An underwater vehicle's thrusters are bolted to hollow pillars, and this part keeps the pillar from caving in when a bolt is tightened. The pillar is a 6061 aluminium section, 115 x 56 mm outside with 4 mm walls and 20 mm corners, and here each M8 bolt crosses it the long way, from one narrow face to the other, in the middle of a flat only 16 mm wide. Each bolt is tightened to about 8 kN, a thruster's bracket must seat flat on one face and the nuts on the other, the pillar floods with sea water, and 24 are needed a year.

The bolt's 8 kN must go from face to face without bending the 4 mm walls, so I put a tube between them, 115 mm long like the pillar. Its 9 mm bore clears the M8. Outside it is 14 mm, which still lands on the 16 mm flat; a much thicker tube would run into the corner radii. The 2.5 mm wall leaves 90 mm2, so the clamp load makes 89 MPa.

I choose 6061, the pillar's own alloy, so that it can be welded in and adds no second metal to the flooded section. Both ends have a 1.5 mm outside chamfer. The weld fills it and can be dressed flush, so that the bracket seats flat. Drawn tube needs only facing to length and chamfering on the lathe.

The model, in FreeCAD:

```python
"""Long pillar crush tube."""

import FreeCAD as App
import Part
from FreeCAD import Vector

PILLAR_LONG = 115
CRUSH_OD = {6: 12, 8: 14}
CRUSH_WALL = 2.5
WELD_CHAMFER = 1.5


def crush_tube(d, long):
    r = CRUSH_OD[d] / 2
    points = [
        Vector(r - CRUSH_WALL, 0, -long),
        Vector(r - WELD_CHAMFER, 0, -long),
        Vector(r, 0, -long + WELD_CHAMFER),
        Vector(r, 0, -WELD_CHAMFER),
        Vector(r - WELD_CHAMFER, 0, 0),
        Vector(r - CRUSH_WALL, 0, 0),
    ]
    section = Part.Face(Part.makePolygon(points + points[:1]))
    return section.revolve(Vector(0, 0, 0), Vector(0, 0, 1), 360)


def make_long_pillar_crush_tube():
    return crush_tube(8, PILLAR_LONG)


result = make_long_pillar_crush_tube()
Part.show(result)
```
